At the nose of a tank crawler, two upright 8 mm frame plates stand with their inner faces 30 mm apart. We need the piece that joins them there and carries a flat bracket on the front.

Heights are from the axles; depths are from the plates' front edges, with which the piece must be flush. Each plate has 9 mm holes at heights 45 and -22, 10 mm deep from the front, for M8 × 20 bolts from outside. The bracket is 5 mm thick and takes M8 × 20 screws from the front on the centre line, at heights 60 and -34.

A pipe saddle starts at height 69, and the plates' nose ends at -46. The piece keeps the plates apart as the bolts are drawn up. It lives in oily sludge and must come out again. Thirty a year.

A block with flat faces does all of this, so I saw it from 30 × 20 mm flat bar in 304. The bar's width sets the plates' spacing, and its 20 mm thickness puts the side bolts on its middle.

It runs from -46, level with the plates' nose, to 68, which is 1 mm below the saddle. That makes it 114 mm long.

All four holes are M8 and tapped right through, from two directions. Each side hole takes a bolt from both ends: 12 mm of thread engages on each side, and the bolts' tips stay 6 mm apart. The front screws engage 15 mm of the 20. The front holes are offset in height from the cross holes, with at least 4 mm of metal between them, so no screw meets another.

CAD program (OpenSCAD, mm):

```openscad
// Front post. Flat bar along Y, bolted between the spine plates; its outer face is z = 0.

$fn = 96;

SPINE_OUT = 15;
NOSE_LOW = -46;
POST_T = 20;
POST_TOP = 68;
POST_BOLT_Z = 45;
POST_LOW_BOLT_Z = -22;
BRACKET_SCREW_Z = [60, -34];
POST_BOLTS = [POST_BOLT_Z, POST_LOW_BOLT_Z];

eps = 0.1;

module bar() {
    difference() {
        translate([-SPINE_OUT, NOSE_LOW, -POST_T])
            cube([2 * SPINE_OUT, POST_TOP - NOSE_LOW, POST_T]);

        for (y = POST_BOLTS)
            translate([0, y, -POST_T / 2])
                rotate([0, 90, 0])
                    cylinder(h = 2 * SPINE_OUT + 2 * eps, r = 8 / 2, center = true);

        for (y = BRACKET_SCREW_Z)
            translate([0, y, -POST_T - eps])
                cylinder(h = POST_T + 2 * eps, r = 8 / 2);
    }
}

bar();
```
